The air brake of a CNC rotary table squeezes two thin turning discs against the housing. This third disc stands still between them. Distances run back from the housing's brake face, in mm.
- The turning discs, 104 across, lie at 0.1 to 0.5 and 1.1 to 1.5. Released, they must run clear; clamped, this disc is pressed 0.2 toward the housing and must spring back.
- Friction band: 93 to 104 across.
- In a 134 bore, its rim is gripped between a 0.6 thick ring with a 127 opening and the brake cylinder behind.
- Ten 7 mm springs pass through on a 116 circle. Two opposite 6 mm pins stand on that circle, midway between springs.
- It holds 70 N m, half the brake's 140, with no rotary play.
- Oil-wetted; flexes at every indexing.
- 1,000 a year.

A splined disc would slide easily but bring rotary play. This one is gripped at its rim and flexes instead.

At 0.4 mm thick it has 0.1 mm on each side in the 0.6 mm gap. It bends between the 104 mm friction band and the 127 mm grip, a span of 11.5 mm. Moving 0.2 mm costs 3 × 206,000 × 0.4 × 0.2 / (0.91 × 11.5²) = 410 MPa, which calls for hardened spring strip. It is cut by laser, and the edges are brushed round and polished so that no nick starts a crack.

The ten springs pass through slots 20 mm long and 8.5 mm wide, not round holes. The webs left between them are about 16 mm wide, so less than half the circle has to be bent and less clamping force is lost.

Two 6.4 mm holes in the webs take the pins. If the grip slipped, each pin would carry 70 / (2 × 0.058) = 600 N.

The part in FreeCAD (millimetres):

```python
"""Fixed disc. z = 0 is its front face, 0.6 mm behind the housing's brake face; z runs back."""

from math import cos, radians, sin

import FreeCAD as App
import Part
from FreeCAD import Vector


def polar(r, angle):
    return Vector(r * cos(radians(angle)), r * sin(radians(angle)), 0)


def circle(d, count, start=0):
    return [polar(d / 2, start + 360 * k / count) for k in range(count)]


LOOSE = 0.4
PIN_D = 6
DISC_T = 0.4
PAD_BORE = 93
BRAKE_BORE = 134
SPRINGS, SPRING_CIRCLE, PIN_START = 10, 116, -18
SPRING_D = 7
PIN_AT = circle(SPRING_CIRCLE, 2, PIN_START)


def washer(inner, outer, thick):
    ring = Part.makeCylinder(outer / 2, thick)
    return ring.cut(Part.makeCylinder(inner / 2, thick))


def slot(x, length, width, thick):
    """A slot along y, centred at x."""
    r = width / 2
    y = length / 2 - r
    a, b = Vector(x + r, y, 0), Vector(x - r, y, 0)
    c, d = Vector(x - r, -y, 0), Vector(x + r, -y, 0)
    wire = Part.Wire([
        Part.Arc(a, Vector(x, y + r, 0), b).toShape(),
        Part.LineSegment(b, c).toShape(),
        Part.Arc(c, Vector(x, -y - r, 0), d).toShape(),
        Part.LineSegment(d, a).toShape(),
    ])
    return Part.Face(wire).extrude(Vector(0, 0, thick))


disc = washer(PAD_BORE, BRAKE_BORE - LOOSE, DISC_T)

# the springs pass here, and the webs between flex
spring_slot = slot(SPRING_CIRCLE / 2, 20, SPRING_D + 1.5, DISC_T)
cuts = [spring_slot.rotated(Vector(0, 0, 0), Vector(0, 0, 1), 360 * k / SPRINGS) for k in range(SPRINGS)]
cuts += [Part.makeCylinder((PIN_D + LOOSE) / 2, DISC_T, p) for p in PIN_AT]

result = disc.cut(cuts)
Part.show(result)
```
